Design the intermediate wheel in the column drive of a palletizing robot. It passes torque from a 20-tooth pinion to an 82-tooth gear, both module 2.5 with 20° pressure angle. The three axes lie in one line, 73.75 and 151.25 mm from the wheel's own.

Datum is the face of the fixed post above it. The pinion's teeth run from 1 mm above to 27 below, the gear's from 0 to 26 below. The wheel turns on a double-row ball bearing, 30 x 62 x 23.8, whose inner ring is clamped against the post, 0 to 23.8 below. The post is 38 mm across up to 7 above, then widens. The reducer's top lies 35 below.

Peak tooth force is 4.8 kN at each mesh, in both directions, at up to 1320 rpm under grease. Backlash 0.25 mm a mesh. 300 a year.

The two centre distances fix 39 teeth: 2.5 x (20 + 39) / 2 = 73.75 mm. The face is 32 mm wide, from 3 above the datum to 29 below, so it overlaps both neighbours at each end.

Each tooth is bent both ways in every turn. At peak that is about 4800 / (26 x 2.5 x 0.39) = 190 MPa, so I choose 16MnCr5, hobbed and case hardened. At this pitch-line speed, under grease, the flanks can stay unground; only the bearing seat is ground.

The load turns relative to the outer ring, so the ring sits 0.02 mm tight in a 61.98 mm bore. A 3 mm rib with a 54 mm opening holds it above and clears the post. A circlip in a 65 mm groove holds it below. Between that groove and the tooth roots (91.25 mm) 13 mm of steel remain.

CAD program (build123d, mm):

```python
"""Idler. z points up along its axis; the post's face, the brief's datum, is z = 410 (IDLER_SEAT)."""

import math
from build123d import *

LEAD_IN = 0.5
MODULE = 2.5
IDLER_TEETH = 39
BACKLASH = 0.25
IDLER_BEARING = (30, 62, 23.8)
IDLER_LOW = 381
IDLER_FACE = 32
IDLER_SEAT = 410
IDLER_RIB = 54
CIRCLIP_GROOVE = (65, 2.15)
PRESS = 0.02


def polar(radius, angle):
    return Vector(radius * math.cos(math.radians(angle)), radius * math.sin(math.radians(angle)))


def facing(z, way=1, x=0.0, y=0.0):
    """A face at height z that looks up (1) or down (-1); x stays x."""
    return Pos(x, y, z) * Rot(0 if way > 0 else 180, 0, 0)


def outline(nodes):
    """A face of lines and arcs round the nodes."""
    centres = [Vector(n[0], n[1]) for n in nodes]
    wraps = [n[2] if len(n) > 3 else 0 for n in nodes]
    lines = []
    for k, a in enumerate(centres):
        b, ra, rb = centres[(k + 1) % len(nodes)], wraps[k], wraps[(k + 1) % len(nodes)]
        heading = math.degrees(math.atan2((b - a).Y, (b - a).X) - math.asin((rb - ra) / (b - a).length))
        lines.append([a + polar(ra, heading - 90), b + polar(rb, heading - 90), heading])
    arcs = []
    for k, node in enumerate(nodes):
        before, after = lines[k - 1], lines[k]
        if node[2] and not wraps[k]:
            back = node[2] * math.tan(math.radians(abs((after[2] - before[2] + 180) % 360 - 180) / 2))
            before[1], after[0] = before[1] - polar(back, before[2]), after[0] + polar(back, after[2])
        arcs.append([Edge.make_tangent_arc(before[1], polar(1, before[2]), after[0])] if node[2] else [])
    return Face(Wire([edge for arc, line in zip(arcs, lines) for edge in (*arc, Edge.make_line(line[0], line[1]))]))


def turned(nodes):
    """A body of revolution about z; nodes are (radius, z) or (radius, z, corner)."""
    return Solid.revolve(Plane.XZ * outline([(*n, 0)[:3] for n in nodes]), 360, Axis.Z)


def bore(d, depth, lead=LEAD_IN):
    """A flat-bottomed bore with a lead-in, down from each location."""
    add(turned([(0, -depth), (d / 2, -depth), *([(d / 2, -lead)] if lead else []), (d / 2 + lead, 0), (0, 0)]), mode=Mode.SUBTRACT)


def spur(teeth):
    """An involute wheel of 20 degrees with a tooth on +x."""
    pitch, angle = MODULE * teeth / 2, math.radians(20)
    base, root, tip = pitch * math.cos(angle), pitch - 1.25 * MODULE, pitch + MODULE
    involute = lambda r: math.tan(math.acos(base / r)) - math.acos(base / r)
    half = lambda r: math.degrees((math.pi * MODULE - BACKLASH) / 4 / pitch + involute(pitch) - involute(max(r, base)))
    radii, edges = [root, pitch - 0.6 * MODULE, pitch + 0.2 * MODULE, tip], []
    for k in range(teeth):
        at, after = 360 * k / teeth, 360 * (k + 1) / teeth
        edges += [Edge.make_spline([polar(r, at - half(r)) for r in radii]), Edge.make_three_point_arc(polar(tip, at - half(tip)), polar(tip, at), polar(tip, at + half(tip))),
                  Edge.make_spline([polar(r, at + half(r)) for r in radii[::-1]]), Edge.make_three_point_arc(polar(root, at + half(root)), polar(root, (at + after) / 2), polar(root, after - half(root)))]
    return Face(Wire(edges))


IDLER_BORE, IDLER_BEARING_Z = IDLER_BEARING[1] - PRESS, IDLER_SEAT - IDLER_BEARING[2]

with BuildPart() as idler:
    extrude(Pos(0, 0, IDLER_LOW) * spur(IDLER_TEETH), IDLER_FACE, dir=(0, 0, 1))
    with Locations(facing(IDLER_LOW, -1)):
        bore(IDLER_BORE, IDLER_SEAT - IDLER_LOW)
        bore(IDLER_RIB, IDLER_FACE, 0)
    with Locations(facing(IDLER_BEARING_Z)):
        bore(*CIRCLIP_GROOVE, 0)

result = idler.part
```
